This body holds modular plugs while a slide crimps them; x runs from their latch side toward it, y from the middle, z from the rear face. Plugs 9.65, 11.68 and 7.65 mm wide, 6.60 mm high, enter from the front at y -12.1, 1 and 13.1, with contacts under combs at z 2.15 to 5.15 and latches caught; the 31.55 mm wide slide advances from x 12.5 to 9.0, returned by two 6 mm springs at y ±12.55 that push on its wings, 17 mm behind its face; between its 4 mm long front bar and these wings it is only 18.2 mm wide; beneath it a 5.7 mm screw head moves from x 20.5 to 17 at y 1 and a heel within y ±8.5 stays behind x 28. Covers lie 13 mm apart, 4 mm pins at x 19, y ±20.5 carry the load, others at x -8, y ±5.5 hold a nose plate, an M2.5 screw enters at (9.7, -20.3), and each of 50,000 a year bears 20,000 crimps of 1,125, 1,500 or 750 N.

Three close-fitting nests with latch slots, at 50,000 a year, point to copper steel powder, pressed along the plugs' way in, sintered, sized and ground to 13 mm. The nests are 9.8, 11.8 and 7.8 mm wide, with 2.3 mm walls between them.

A 2 mm web stops the plugs' noses, which puts the contacts under the combs. The latch slots slope, and grooves in them catch the latches.

The 6P crimp sits 12.1 mm off the middle, so it twists the slide with 1,125 x 12.1 = 13.6 Nm and pries the legs apart. The web therefore runs on under the slide as a floor that ties them. A slot 6.5 mm wide in it clears the moving screw head, and a notch at its end clears the heel.

The guide walls stand 31.6 mm apart, 0.05 mm more than the slide. Two lugs, 3.5 mm thick, seat the return springs and end the slide's return. Behind these lugs the legs are 9.2 mm wide.

The model, in FreeCAD:

```python
"""Frame. The plugs' noses stop on a web. It runs on under the slide as a floor and ties the legs, which a crimp in an outer nest pries apart."""

import math

import FreeCAD as App
import Part
from FreeCAD import Vector

FRAME_T = 13
EDGE_BREAK = 0.4
PLAY = 0.1
PIN_D = 4
TAB_M = 2.5
FRAME_PIN_X, PIVOT_X, PIN_Y, NEST_X = -38, -20, 20.5, -57
SIDE_PINS = [(x, y) for x in (FRAME_PIN_X, PIVOT_X) for y in (PIN_Y, -PIN_Y)]
PLUG_H = 6.6
LATCH_L = 5.9
NEST_Y, NEST_W, THROAT_W = {6: -12.1, 8: 1, 4: 13.1}, {6: 9.8, 8: 11.8, 4: 7.8}, {6: 9.8, 8: 9.8, 4: 5.4}
LATCH_STEPS = {6: [(2, 7.4, 0), (3.8, 5.8, -0.8)], 8: [(2, 6.4, 0), (3.8, 3.6, 0)], 4: [(2, 6.2, 0), (3.8, 3.6, 0)]}  # depth, width, offset
LEDGE_T, CATCH_DEPTH = 2, 3.5
LATCH_RAMP = [(-4, 0), (-1.6, 0), (-1.6, LEDGE_T), (-4, 12.5)]
LEDGE_GAPS = [(8, -17, -10.6), (4, -17, -8.4), (9, -3.4, 5.3), (6.5, 10, 16.2), (9, 10.4, 15.8)]  # length, from y, to y
LEG_END, SCREW_ROOM, HEEL_ROOM = 31, 6.5, 0.7  # the floor clears the comb screw's head and the slide's heel
FRAME_SIDE = [(-12.5, 13.5, 3), (-5, 21, 3), (19, 25, 10), (LEG_END, 25, 1.5)]
FRAME_PINS = [(x - NEST_X, y) for x, y in SIDE_PINS[:2]]
NOSE_PINS, TAB_SCREW = [(-8, 5.5), (-8, -5.5)], (9.7, -20.3)
FINGER_L, GUIDE_Y, NEST_R = 9, 15.8, 0.25
WAIST_Y, LUG_T = 9.3, 3.5  # two lugs seat the springs and end the slide's return
SWING = math.radians(12)  # of each handle
CAM = Vector(3, -16.5, 0)
STROKE = CAM.x - (CAM.x * math.cos(SWING) + CAM.y * math.sin(SWING))
BAR_L = 4
WING_X = 17
WING_L = 2.5
HEEL_X = WING_X + WING_L
HEEL_Y = 8
HEEL_R = 1.5
PUNCH_SCREW = (8, NEST_Y[8])


def upright_edges(shape):
    return [e for e in shape.Edges if abs(e.tangentAt(e.FirstParameter).z) > 0.999]


def prism(points, direction):
    return Part.Face(Part.makePolygon(points + points[:1])).extrude(direction)


def outline(rows, height):
    body = prism([Vector(x, y, 0) for x, y, _ in rows], Vector(0, 0, height))
    for x, y, r in rows:
        corner = Vector(x, y, height / 2)
        edge = min(upright_edges(body), key=lambda e: e.CenterOfMass.distanceToPoint(corner))
        body = body.makeFillet(r, [edge])
    return body


def both_sides(rows):
    return rows + [(x, -y, r) for x, y, r in reversed(rows) if y]


def slab(x, y, length, width, height):
    """A block on the ground that runs along +x from x, centred on y."""
    return Part.makeBox(length, width, height, Vector(x, y - width / 2, 0))


def slot(x, y, travel, diameter, height):
    """A round-ended block on the ground, its end centres at x and x + travel."""
    r = diameter / 2
    end = x + travel
    curves = [
        Part.LineSegment(Vector(x, y - r, 0), Vector(end, y - r, 0)),
        Part.Arc(Vector(end, y - r, 0), Vector(end + r, y, 0), Vector(end, y + r, 0)),
        Part.LineSegment(Vector(end, y + r, 0), Vector(x, y + r, 0)),
        Part.Arc(Vector(x, y + r, 0), Vector(x - r, y, 0), Vector(x, y - r, 0)),
    ]
    return Part.Face(Part.Wire([c.toShape() for c in curves])).extrude(Vector(0, 0, height))


lug_x = FINGER_L + STROKE + BAR_L
opening = slab(FINGER_L, 0, 30, 2 * GUIDE_Y, FRAME_T)
for ways, y in NEST_Y.items():
    opening = opening.fuse(slab(0, y, PLUG_H + 0.15, NEST_W[ways], FRAME_T))
    opening = opening.fuse(slab(0, y, FINGER_L, THROAT_W[ways], FRAME_T))
    for depth, width, shift in LATCH_STEPS[ways]:
        opening = opening.fuse(slab(-depth, y + shift, depth, width, FRAME_T))
    opening = opening.removeSplitter()
for y in (GUIDE_Y, -GUIDE_Y):
    opening = opening.cut(slab(lug_x, y, LUG_T, 2 * (GUIDE_Y - WAIST_Y), FRAME_T))
opening = opening.removeSplitter()


def at_finger_end(edge):
    center = edge.CenterOfMass
    return abs(center.x - FINGER_L) < PLAY and center.y > PLAY - GUIDE_Y


opening = opening.makeFillet(NEST_R, [e for e in upright_edges(opening) if not at_finger_end(e)])
opening = opening.makeFillet(0.8, [e for e in upright_edges(opening) if at_finger_end(e)])  # the fingers' ends

frame = outline(both_sides(FRAME_SIDE), FRAME_T)
frame = frame.makeChamfer(EDGE_BREAK, [e for e in frame.Edges if e.CenterOfMass.z > FRAME_T - PLAY])
frame = frame.cut(opening)

floor = slab(-1, 0, LEG_END + 1, 2 * GUIDE_Y + 4, LEDGE_T)
floor = floor.cut(slot(FINGER_L + PUNCH_SCREW[0], PUNCH_SCREW[1], STROKE, SCREW_ROOM, LEDGE_T))
heel = slab(FINGER_L + HEEL_X - HEEL_ROOM, 0, LEG_END, 2 * (HEEL_Y + HEEL_ROOM), LEDGE_T)
floor = floor.cut(heel.makeFillet(HEEL_R + HEEL_ROOM, upright_edges(heel)))
for length, low, high in LEDGE_GAPS:
    gap = slab(-length, (low + high) / 2, 2 * length, high - low, LEDGE_T)
    floor = floor.cut(gap.makeFillet(0.8, upright_edges(gap)))
frame = frame.fuse(floor).removeSplitter()

# the slots slope like the plugs' latches
ramp_y = GUIDE_Y + 1
ramp = prism([Vector(x, -ramp_y, z) for x, z in LATCH_RAMP], Vector(0, 2 * ramp_y, 0))
frame = frame.fuse(ramp).removeSplitter()

# the latches' shoulders spring into these grooves and catch at their ends
groove_h = LEDGE_T + LATCH_L + 2 * PLAY
for ways, ((_, wide, _), (_, narrow, shift)) in LATCH_STEPS.items():
    groove = slab(-CATCH_DEPTH, NEST_Y[ways], CATCH_DEPTH, wide, groove_h)
    groove = groove.makeFillet(NEST_R, [e for e in upright_edges(groove) if e.CenterOfMass.x < PLAY - CATCH_DEPTH])
    frame = frame.cut(groove.cut(slab(-CATCH_DEPTH, NEST_Y[ways] + shift, CATCH_DEPTH, narrow, groove_h)))

for points, diameter in ((FRAME_PINS, PIN_D), (NOSE_PINS, PIN_D + PLAY), ([TAB_SCREW], TAB_M)):
    for x, y in points:
        frame = frame.cut(Part.makeCylinder(diameter / 2, FRAME_T, Vector(x, y, 0)))

result = frame.removeSplitter()
Part.show(result)
```
